The lid closes a greased worm gear case on a water cannon. The case is open at one side: a bore of 176 mm, with a 1 mm chamfer at its mouth, in a face of 198 mm outside diameter. A collar of 110 mm diameter turns in the middle and comes out through the lid, sealed by a 110 × 130 × 8 mm lip seal. The gear's face lies 17 mm inside the case's face. Two M8 × 1 inductive switches must look at it from 1 mm away, at 72 mm radius, one 64° above the forward direction and one 34° below it. Hoses and spray hit the lid from outside, and the grease inside has no pressure. The maker needs 20 a year.

A lip seal lasts only if it is concentric with its collar, so the lid centres itself: a spigot of 175.9 mm fits the case's bore with 0.1 mm of play. The same spigot has a groove for a 2.5 mm O-ring, which keeps the spray out.

The spigot is 8 mm deep, just the seal's width, so the seal's 130 mm seat fits inside it. A 4 mm flange in front has a 111 mm hole, which retains the seal and clears the collar by 0.5 mm. Together they give the switches 12 mm of thread. Their holes keep 3 mm of metal to the seal's seat. They run right through the lid inside the O-ring, so the switches are screwed in with soft thread sealant; without it, spray creeps in along their threads.

Six countersunk M4 screws on a 187 mm circle fit the narrow face of the case. The lid is turned from a 6061 ring, then drilled and tapped; seats and threads are masked for coating.

The model, in build123d:

```python
"""Gear lid. Z is the collar's axis and points out of the case, whose face lies at z = 111; X points forward and Y down."""

import math
from collections import namedtuple
from build123d import *

SIDES = (-1, 1)  # lower and upper end of the tilt range
Z = Vector(0, 0, 1)
PITCH = {3: 0.5, 4: 0.7, 5: 0.8, 6: 1, 8: 1.25, 10: 1.5, 12: 1.75, 16: 2}
CLEAR = {3: 3.4, 4: 4.5, 5: 5.5, 6: 6.6, 8: 9, 10: 11, 12: 13.5, 16: 18}
WORM_BOSS = 62
STATIC_GROOVE = (3.3, 1.9)
TARGET_D = 10
TILT_RANGE = (-15, 75)
COLLAR_RIM = 110
TILT_WHEEL_W = 80
TILT_CASE_D = 198
TILT_POCKET = 176
TILT_CASE = (TILT_WHEEL_W - WORM_BOSS / 2, TILT_WHEEL_W + WORM_BOSS / 2)
GEAR_LID_PCD, GEAR_LID_T, COLLAR_SEAL, SENSOR_R = 187, 4, (COLLAR_RIM, 130, 8), 72
TARGET_LAG = 15
Drilling = namedtuple("Drilling", "at along d depth thread pitch ream sink", defaults=(0, 0, False, 0))


def polar(d, angles):
    """Points on a circle: at the angles listed, or so many evenly from 0."""
    angles = [360 * k / angles for k in range(angles)] if isinstance(angles, int) else angles
    return [(d / 2 * math.cos(math.radians(a)), d / 2 * math.sin(math.radians(a))) for a in angles]


def plain(points, z, d, depth, way=-1, **more):
    """Holes into the face at height z."""
    return [Drilling(Vector(x, y, z), Z * way, d, depth, **more) for x, y in points]


def tapped(at, along, d, depth, blind=False, pitch=0):
    """A tapped hole; a blind one is drilled three pitches deeper than its thread."""
    return Drilling(Vector(at), Vector(along), d, depth + 3 * (pitch or PITCH[d]) * blind, depth, pitch or PITCH[d])


def drill(holes):
    """Cuts the holes out of the part in hand; threads stand at their major diameter."""
    cutters = []
    for hole in holes:
        start, lead = Plane(hole.at, z_dir=hole.along), 2
        cutters.append(Solid.make_cylinder(hole.d / 2, (hole.thread or hole.depth) + lead, start.offset(-lead)))
        if 0 < hole.thread < hole.depth:
            cutters.append(Solid.make_cylinder((hole.d - hole.pitch) / 2, hole.depth - hole.thread, start.offset(hole.thread)))
        if hole.sink:
            cutters.append(Solid.make_cone(hole.sink / 2, 0, hole.sink / 2, start))
    add(cutters, mode=Mode.SUBTRACT)


def stepped(start, outside, inside=(), edge=0.5):
    """Half section of a round piece along Z. Steps are (diameter, up to z), or (diameter, up to z, diameter there) for a cone. Square edges are chamfered."""
    def flank(steps):
        ends = [start, *(step[1] for step in steps)]
        return [p for z, (d, to, *last) in zip(ends, steps) for p in (Vector(d / 2, z), Vector((last[0] if last else d) / 2, to))]

    rim = flank(outside) + flank(inside or [(0, outside[-1][1])])[::-1]
    rim = [p for p, q in zip(rim, rim[1:] + rim[:1]) if (p - q).length > 1e-6]
    corners = []
    for a, p, b in zip(rim[-1:] + rim, rim, rim[1:] + rim[:1]):
        into, out = p - a, b - p
        sharp = edge and p.X > 0 and into.normalized().cross(out.normalized()).Z > 0.99 and min(into.length, out.length) > 2.4 * edge
        corners += [p - into.normalized() * edge, p + out.normalized() * edge] if sharp else [p]
    with BuildSketch(Plane.XZ) as section:
        Polygon(*[(p.X, p.Y) for p in corners], align=None)
    return section.sketch


TARGET_EDGE = math.degrees(math.asin(TARGET_D / 2 / SENSOR_R))
SENSOR_POINTS = polar(2 * SENSOR_R, [end + side * TARGET_EDGE - TARGET_LAG for side, end in zip(SIDES, TILT_RANGE)])


def grooved(d, z, groove, to):
    """The steps of a diameter that has an O-ring's groove (width, depth) at z. The depth counts from the bore round it, which is 0.1 wider."""
    return [(d, z - groove[0] / 2), (d - 2 * groove[1] + 0.1, z + groove[0] / 2), (d, to)]


GEAR_LID_POINTS = polar(GEAR_LID_PCD, 6)
GEAR_LID = (TILT_CASE[1] - COLLAR_SEAL[2], TILT_CASE[1] + GEAR_LID_T)
GEAR_LID_RING = TILT_CASE[1] - COLLAR_SEAL[2] / 2
GEAR_LID_HOLES = ([tapped((x, -y, GEAR_LID[1]), -Z, 8, GEAR_LID[1] - GEAR_LID[0], pitch=1) for x, y in SENSOR_POINTS]
                  + plain(GEAR_LID_POINTS, GEAR_LID[1], CLEAR[4], GEAR_LID_T, sink=9.1))
start = GEAR_LID[0]
outside = [*grooved(TILT_POCKET - 0.1, GEAR_LID_RING, STATIC_GROOVE, TILT_CASE[1]), (TILT_CASE_D, GEAR_LID[1])]
inside = [(COLLAR_SEAL[1], TILT_CASE[1]), (COLLAR_RIM + 1, GEAR_LID[1])]
holes = GEAR_LID_HOLES
edge = 0.3

with BuildPart() as piece:
    revolve(stepped(start, outside, inside, edge), Axis.Z)
    if holes:
        drill(holes)

result = piece.part
```
